A robot's side panel snaps on along its upper half. This part ties the panel's lower edge to the frame, so that a single screw secures the whole panel.

1. Frame: the flat top of a 19 mm square steel tube that runs toward the panel, with a 4.5 mm hole for an M4 screw from below. The hole's centre on that face is the datum.
2. Panel: 3 mm formed ABS. Its inner face is 35.1 mm from the datum at a height of 8 mm, and leans outward by 5.4° as it rises. Its lower edge lies 13 mm below the datum. No screw may show outside.
3. Load: a hand pulls or pushes the panel's edge with 100 N.
4. The screw is undone at every service, so its thread must last.
5. Indoors, 0 to 40 °C. 240 a year.

With no screw allowed through the panel, this part has to be bonded to it, and ABS bonds well to an ABS panel. At 240 a year it is printed, without a mould.

The block is 16 mm high. A neck 16 mm wide sits on the 19 mm tube and widens to a pad of 40 x 16 mm at the panel. That spreads a 100 N pull over 640 mm², or 0.16 MPa in the glue. But the hand pulls at the panel's lower edge, 21 mm below the pad's middle, and this bends the joint: 2100 N mm on a section modulus of 40 x 16² / 6 = 1707 mm³ adds 1.23 MPa. The glue's most loaded edge thus bears 1.4 MPa, and a structural acrylic adhesive holds several times that on ABS. The pad's face leans 5.4° like the panel, and stands 0.1 mm off it for the adhesive.

The service screw needs a metal thread. A 5 mm hole, 10 mm deep, opens in the underside for a hot-set M4 insert 8 mm long, with 5.5 mm of plastic on either side. Fillets of 3 mm ease the corners between neck and pad.

CAD program (CadQuery, mm):

```python
"""Sill lug."""

import math
import cadquery as cq

SIDE_LEAN = 5.4
LUG_H = 16
LUG_W = 16
LUG_FOOT = (7, 40)
SILL_LUG_L = 35
INSERT_L = 8

length = SILL_LUG_L
lean = LUG_H / 2 * math.tan(math.radians(SIDE_LEAN))

neck, pad = LUG_W / 2, LUG_FOOT[1] / 2
back = length - LUG_FOOT[0]

# the foot, its front face leaning out towards the top
foot = (
    cq.Workplane("XZ")
    .polyline([(back, 0), (length - lean, 0), (length + lean, LUG_H), (back, LUG_H)])
    .close()
    .extrude(pad, both=True)
)

block = (
    cq.Workplane("XY", origin=(-8, 0, 0))
    .box(back + 8, LUG_W, LUG_H, centered=(False, True, False))
    .union(foot)
    # the neck's outer corners and its corners with the foot
    .edges("|Z")
    .edges(cq.selectors.BoxSelector((-9, -neck - 1, -1), (back + 1, neck + 1, LUG_H + 1)))
    .fillet(3)
    # insert hole from below
    .faces("<Z")
    .workplane(origin=(0, 0, 0))
    .hole(2 * 2.5, INSERT_L + 2)
)

result = block
```
